Carries the two-armed head of a wafer robot, and lifts and turns with it.

- Datum: axis and lower end, z = 0; 180 degrees is the left side.
- Foot: spigot 113.9 in diameter, 3 high. Head: the same diameter, 2.5 deep, seated at z = 339. Each is held by six M4 on a 124 circle, the first at 0 degrees.
- It slides 300 through a 137 opening. The gap must be an even 1.5, because air is drawn down through it.
- Two motors hang inside from the top down to z = 259.5, within a radius of 52.4.
- A fitter must reach a cable clamp at z = 229.5 from the left. The hatch for this is 3.42 thick, spans 159.4 degrees from z = 165.3 to 265.7, has corners rounded to 2, and must lie flush. Its M3 screws are 75.5 degrees to either side, at z = 172 and 259.
- Each hand carries 10 N at 654 from the axis. Wafers must land within 0.2. Peak turning torque: 98 N m.
- 300 a year.

An even gap needs a round, straight outside, so the column is turned from 6061-T6 tube to 134 and painted. The 114 bore takes both spigots and clears the motors by 4.6. The wall of 10 leaves 3 on either side of the M4 threads in its ends.

The hatch lies in a recess 3.42 deep, 160 degrees wide and 101 high. Behind it 6.6 of wall remains for the M3 threads. The window inside is 73 high and leaves a land of at least 12 all round for the hatch to rest on. No end mill can cut sharp inside corners, so the recess's four are rounded to 2, like the hatch's, which clear them by at least 0.3.

Even if the whole length had only the window's section, about 5 × 10⁶ mm⁴, one hand's load would tilt the column little: 6,540 × 339 / (69,000 × 5 × 10⁶) × 654 = 0.004 mm at the wafer.

About 220 degrees of wall carry the turning torque past the window. The twist there at full acceleration is still to be tested.

The part in build123d (millimetres):

```python
"""Column."""

import math
from build123d import *

UP, DOWN = 1, -1
CENTRE = [(0, 0)]


def polar(radius, angle, about=(0, 0)):
    return about[0] + radius * math.cos(math.radians(angle)), about[1] + radius * math.sin(math.radians(angle))


def circle_of(diameter, count, start=0, about=(0, 0)):
    return [polar(diameter / 2, start + 360 * k / count, about) for k in range(count)]


def grid(xs, ys):
    return [(x, y) for x in xs for y in ys]


def pair(offset, middle=0):
    return middle - offset, middle + offset


PITCH = {2.5: 0.45, 3: 0.5, 4: 0.7, 5: 0.8, 6: 1}
LEAD_IN = 0.5  # chamfer on bores and spigots
PLATE_TOP = 580  # over the body's underside
SHELF_Z = PLATE_TOP - 192
COLUMN_D, COLUMN_TOP = 134, PLATE_TOP + 179
COLUMN_BORE, COLUMN_BOLTS = 114, 124
FOOT_TOP = 32
COLUMN_Z = SHELF_Z + FOOT_TOP
COLUMN_LENGTH = COLUMN_TOP - COLUMN_Z
COLUMN_ENDS, COLUMN_THREAD = ((0, UP), (COLUMN_LENGTH, DOWN)), 11
COLUMN_SCREWS = circle_of(COLUMN_BOLTS, 6)
HATCH_LOW, HATCH_HIGH, HATCH_HALF_ANGLE = 165, 266, 80  # over the column's lower end; it faces the left
HATCH_THICK, HATCH_LAND, WINDOW_EDGE = 3.42, 14, -23
HATCH_CORNER = 2  # of the hatch and of its recess
HATCH_SCREWS = grid(pair(75.5, 180), [HATCH_LOW + 7, HATCH_HIGH - 7])  # angle, height


def rod(d, z0, z1, at=CENTRE, on=Plane.XY, mode=Mode.ADD):
    """Cylinders between two levels of the plane `on`."""
    with Locations(*[on.location * Pos(x, y, (z0 + z1) / 2) for x, y in at]):
        Cylinder(d / 2, abs(z1 - z0), mode=mode)


def bore(d, z0, z1, at=CENTRE, on=Plane.XY):
    rod(d, z0, z1, at, on, Mode.SUBTRACT)


def tap(size, z, depth, at=CENTRE, on=Plane.XY):
    """Blind tapped holes from level z; the drill goes two pitches further. A negative depth goes down."""
    bore(size, z, z + depth, at, on)
    bore(size - PITCH[size], z, z + depth + math.copysign(2 * PITCH[size], depth), at, on)


def lead_in(d, mouth, way, at=CENTRE, on=Plane.XY):
    """Chamfers the mouth of a bore that runs `way` from it."""
    with Locations(*places(at, mouth, way, on)):
        Cone(d / 2, d / 2 + LEAD_IN, LEAD_IN, align=(Align.CENTER, Align.CENTER, Align.MAX), mode=Mode.SUBTRACT)


def places(at, z, way=DOWN, on=Plane.XY):
    """Where screws stand: heads at level z, shanks pointing `way`."""
    return [on.location * Pos(x, y, z) * Rot(180 * (way == UP), 0, 0) for x, y in at]


def slab(face, z0, z1, on=Plane.XY, mode=Mode.ADD):
    """A flat outline extruded between two levels of the plane `on`."""
    extrude(on.offset(min(z0, z1)).location * face, amount=abs(z1 - z0), dir=on.z_dir, mode=mode)


def pocket(face, z0, z1, on=Plane.XY):
    slab(face, z0, z1, on, Mode.SUBTRACT)


def radial(angle):
    """The upright plane through the axis that looks outward at this angle."""
    return Plane((0, 0, 0), (*polar(1, angle + 90), 0), (*polar(1, angle), 0))


def joined(bends):
    """A face from corners, each one point or the three points of an arc, with straight lines between."""
    edges = []
    for bend, following in zip(bends, bends[1:] + bends[:1]):
        if len(bend) == 3:
            edges.append(Edge.make_three_point_arc(*bend))
        if (Vector(bend[-1]) - Vector(following[0])).length > 1e-6:
            edges.append(Edge.make_line(bend[-1], following[0]))
    return Face(Wire(edges))


def outline(*corners):
    """A polygon through (x, y) or (x, y, corner radius)."""
    bends = []
    for k, corner in enumerate(corners):
        here = Vector(corner[:2])
        if len(corner) == 2 or not corner[2]:
            bends.append([here])
            continue
        back, ahead = ((Vector(corners[(k + step) % len(corners)][:2]) - here).normalized() for step in (-1, 1))
        half = math.acos(back.dot(ahead)) / 2
        run, bulge = corner[2] / math.tan(half), corner[2] / math.sin(half) - corner[2]
        bends.append([here + back * run, here + (back + ahead).normalized() * bulge, here + ahead * run])
    return joined(bends)


def oblong(xs, ys, radius=0):
    return outline((xs[0], ys[0], radius), (xs[1], ys[0], radius), (xs[1], ys[1], radius), (xs[0], ys[1], radius))


def sector(radius, middle, half_angle):
    return joined([[(0, 0)], [polar(radius, middle + half_angle * f) for f in (-1, 0, 1)]])


def column_window():
    return oblong((-COLUMN_D, WINDOW_EDGE), (HATCH_LOW + HATCH_LAND, HATCH_HIGH - HATCH_LAND), 10)


seat = COLUMN_D / 2 - HATCH_THICK
with BuildPart() as column:
    rod(COLUMN_D, 0, COLUMN_LENGTH)
    pocket(sector(COLUMN_D, 180, HATCH_HALF_ANGLE), HATCH_LOW, HATCH_HIGH)
    rod(2 * seat, HATCH_LOW, HATCH_HIGH)
    fillet(column.edges().group_by(SortBy.LENGTH)[0], HATCH_CORNER)  # the recess's corners, for an end mill
    bore(COLUMN_BORE, 0, COLUMN_LENGTH)
    pocket(column_window(), *pair(COLUMN_D / 2), Plane.XZ)
    for angle, z in HATCH_SCREWS:
        bore(3, COLUMN_BORE / 2 - 1, seat, [(0, z)], radial(angle))  # M3
    for z, way in COLUMN_ENDS:
        lead_in(COLUMN_BORE, z, way)
        tap(4, z, way * COLUMN_THREAD, COLUMN_SCREWS)

result = column.part
```
